- Closes the drive end of a screw axis and holds the screw's thrust bearing, two strip rollers and the motor mount.
- Datum: screw axis at the frame's end face, z outward. Frame section: 145 wide, y -35 (bed) to 29.
- Frame: M6 × 50 screws at x ±63.5, y 23.5 and -27.5, threads 19 deep; 6 mm dowels at ±63.5, -16, standing out 30. The screw must centre the block.
- Cover: M4 × 50 at ±30, 24.
- Bearing 45 × 25 from z 7.5, held by an M47 × 1 ring 7.5 long.
- Stop sleeve: 35.05 spigot, 5 long, on the inner face.
- Rollers: 50 diameter with a 1 mm strip, hubs 20 long, at x ±44, z 12; axles 7.9 × 35 with flats at z 14.5, M3 × 25 screws at x ±58, each under a push-in plug with a 10.5 × 1 head and a shank 3.5 long for a 5.8 hole.
- Mount at z 43: 47.96 spigot, 2 long; M6 on a 40 square.
- Thrust 6.2 kN either way.
- 1,500 a year.

Thrust and centring decide this part. It is milled from 6061-T6 bar, and the bearing seat, ring thread and 48 mm centring are turned in one chucking so that they share an axis.

The bearing stands on a shoulder between bores of 35 and 45 mm: 6,200 N over 628 mm² is about 10 MPa. Outward thrust goes through the ring to its thread.

Dowel holes are 6.3 mm, so the block hangs on the pins but can shift until the screw centres it. The underside stays 0.5 mm above the bed.

Each roller room is 20.6 wide with a round floor of radius 27.5. That leaves 1.5 mm outside the strip's middle, less at its edges where the corners are rounded, and leads a new strip round as it is pushed in. Behind it 2.5 mm of wall remains. The axle slots come within 1 mm of the bearing bore.

The M4 heads sit 0.5 mm below the mount's face. The M6 heads stand in corner notches 8 deep.

CAD program (FreeCAD, mm):

```python
"""Drive block."""

import math
import FreeCAD as App
import Part
from FreeCAD import Vector

AXIS_H = 35  # screw over the base
RAIL_X = 44  # middle of each roller and its strip
FRAME_W = 145
FRAME_H = 64
BASE, TOP = -AXIS_H, FRAME_H - AXIS_H
CORNER_X = 63.5
CORNER_Y = (23.5, -27.5)
DOWEL_Y = -16
DOWEL_HOLE_D = 6.3
COVER_SCREW_X = 30
COVER_SCREW_Y = 24
COVER_BORE_D = 7.5
DRIVE_SCREW_SEAT = 4.5
ROLLER_Z = 12
AXLE_D = 8
AXLE_FLAT = 2.5
BLOCK_T, BLOCK_LIFT, BLOCK_R = 42, 0.5, 0.5
DRIVE_T = 43
FIELD_W = 72
FIELD_H = 58
NOTCH_X, NOTCH_Y, NOTCH_DEPTH, NOTCH_R = 56.5, (17.5, -20.5), 8, 6.5
POCKET_W, POCKET_R, POCKET_FILLET = 20.6, 27.5, 4  # the roller's room
AXLE_SLOT_L, AXLE_SLOT_R = 41, 3.2
AXLE_SCREW_X, AXLE_SCREW_SEAT = 58, 8.5
PLUG_RECESS_D, PLUG_T, PLUG_HOLE_D = 11, 1, 5.8
SLEEVE_SEAT_D = 35
RING_D = 47
THREAD_RELIEF = 2
FIXED_D, FIXED_W, FIXED_Z = 45, 25, 7.5  # bearing 15 x 45 x 25
FLOAT_LIP_D = 30
CENTRING_D, CENTRING_DEPTH = 48, 2.5  # 48 H7
MOUNT_SCREW_PITCH = 40
MOUNT_THREAD = 14
PITCH = {3: 0.5, 4: 0.7, 5: 0.8, 6: 1}
CLEARANCE = {3: 3.4, 4: 4.5, 5: 5.5, 6: 6.6}
EDGE = 0.4
PIN_LEAD_IN = 0.7
DRILL_POINT = 140
DOWN = Vector(0, 0, -1)
UP = Vector(0, 0, 1)
SIDES = (-1, 1)
CORNER_HOLES = [(s * CORNER_X, y) for s in SIDES for y in CORNER_Y]
DOWEL_HOLES = [(s * CORNER_X, DOWEL_Y) for s in SIDES]
COVER_HOLES = [(s * COVER_SCREW_X, COVER_SCREW_Y) for s in SIDES]
AXLE_HOLES = [(s * AXLE_SCREW_X, 0) for s in SIDES]
MOUNT_HOLES = [(s * MOUNT_SCREW_PITCH / 2, t * MOUNT_SCREW_PITCH / 2) for s in SIDES for t in SIDES]
RAILS = [(s * RAIL_X, 0) for s in SIDES]


def band(xs, ys, z, height, radius=0):
    """A block between two x and two y, its upright edges rounded."""
    box = Part.makeBox(abs(xs[1] - xs[0]), abs(ys[1] - ys[0]), height, Vector(min(xs), min(ys), z))
    if radius:
        upright = [e for e in box.Edges if e.BoundBox.ZLength > height / 2]
        box = box.makeFillet(radius, upright)
    return box


def about(width, middle=0):
    return middle - width / 2, middle + width / 2


def sink(d, depth, at, way=DOWN):
    return Part.makeCylinder(d / 2, depth, at, way)


def drill(d, depth, at, point=DRILL_POINT):
    tip = Part.makeCone(d / 2, 0, d / 2 / math.tan(math.radians(point / 2)), at + DOWN * depth, DOWN)
    return [sink(d, depth, at), tip]


def lead_in(d, at, size=EDGE, way=DOWN):
    return Part.makeCone(d / 2 + size, d / 2, size, at, way)


def tap(d, depth, at):
    return [sink(d, depth, at)] + drill(d - PITCH[d], depth + 3 * PITCH[d], at)


def cut_all(shape, tools):
    for tool in tools:
        shape = shape.cut(tool)
    return shape.removeSplitter()


def roller_room():
    """Its floor follows the roller, and leads the strip's end round it when the strip is pushed in."""
    x, r, z = -POCKET_W / 2, POCKET_R, ROLLER_Z
    a, b = Vector(x, r, -z), Vector(x, r, z)
    c, d = Vector(x, -r, z), Vector(x, -r, -z)
    outline = Part.Wire([
        Part.LineSegment(a, b).toShape(),
        Part.Arc(b, Vector(x, 0, z + r), c).toShape(),
        Part.LineSegment(c, d).toShape(),
        Part.Arc(d, Vector(x, 0, -z - r), a).toShape(),
    ])
    room = Part.Face(outline).extrude(Vector(POCKET_W, 0, 0))
    rims = [e for e in room.Edges if abs(e.CenterOfMass.x) > POCKET_W / 4]
    return room.makeFillet(POCKET_FILLET, rims)


def end_block(thickness, cover_screw_seat):
    """The block before its bearing seat, ring thread, centring and mount threads are cut."""
    room = roller_room()
    block = band(about(FRAME_W), (BASE + BLOCK_LIFT, TOP), 0, BLOCK_T, BLOCK_R)
    block = block.fuse(band(about(FIELD_W), about(FIELD_H), 0, thickness)).removeSplitter()

    tools = []
    for s in SIDES:
        for y in NOTCH_Y:
            tools.append(band((s * NOTCH_X, s * FRAME_W), (y, math.copysign(FRAME_H, y)),
                              BLOCK_T - NOTCH_DEPTH, NOTCH_DEPTH, NOTCH_R))
    for x, y in RAILS:
        tools.append(room.translated(Vector(x, y, 0)))
        tools.append(band(about(AXLE_SLOT_L, x), about(AXLE_D, y), 0, ROLLER_Z + AXLE_FLAT, AXLE_SLOT_R))

    for x, y in CORNER_HOLES:
        tools.append(sink(CLEARANCE[6], BLOCK_T, Vector(x, y, BLOCK_T)))
    for x, y in DOWEL_HOLES:
        at = Vector(x, y, BLOCK_T)
        tools.append(sink(DOWEL_HOLE_D, BLOCK_T, at))
        tools.append(lead_in(DOWEL_HOLE_D, at, PIN_LEAD_IN))
        tools.append(lead_in(DOWEL_HOLE_D, Vector(x, y, 0), way=UP))
    for x, y in AXLE_HOLES:
        at = Vector(x, y, BLOCK_T)
        tools.append(sink(CLEARANCE[3], BLOCK_T, at))
        tools.append(sink(PLUG_HOLE_D, AXLE_SCREW_SEAT, at))
        tools.append(sink(PLUG_RECESS_D, PLUG_T, at))

    tools.append(sink(FLOAT_LIP_D, thickness, Vector(0, 0, thickness)))
    for x, y in COVER_HOLES:
        at = Vector(x, y, thickness)
        tools.append(sink(CLEARANCE[4], thickness, at))
        tools.append(sink(COVER_BORE_D, cover_screw_seat, at))

    tools.append(sink(SLEEVE_SEAT_D, FIXED_Z, Vector(0, 0, 0), UP))
    tools.append(lead_in(SLEEVE_SEAT_D, Vector(0, 0, 0), way=UP))
    return cut_all(block, tools)


blank = end_block(DRIVE_T, DRIVE_SCREW_SEAT)
front = Vector(0, 0, DRIVE_T)
tools = [
    sink(FIXED_D, DRIVE_T - FIXED_Z, front),
    sink(RING_D, DRIVE_T - FIXED_Z - FIXED_W + THREAD_RELIEF, front),
    sink(CENTRING_D, CENTRING_DEPTH, front),
    lead_in(CENTRING_D, front),
]
for x, y in MOUNT_HOLES:
    tools += tap(6, MOUNT_THREAD, Vector(x, y, DRIVE_T))
tools.append(lead_in(FIXED_D, Vector(0, 0, FIXED_Z + FIXED_W - THREAD_RELIEF)))

result = cut_all(blank, tools)
Part.show(result)
```
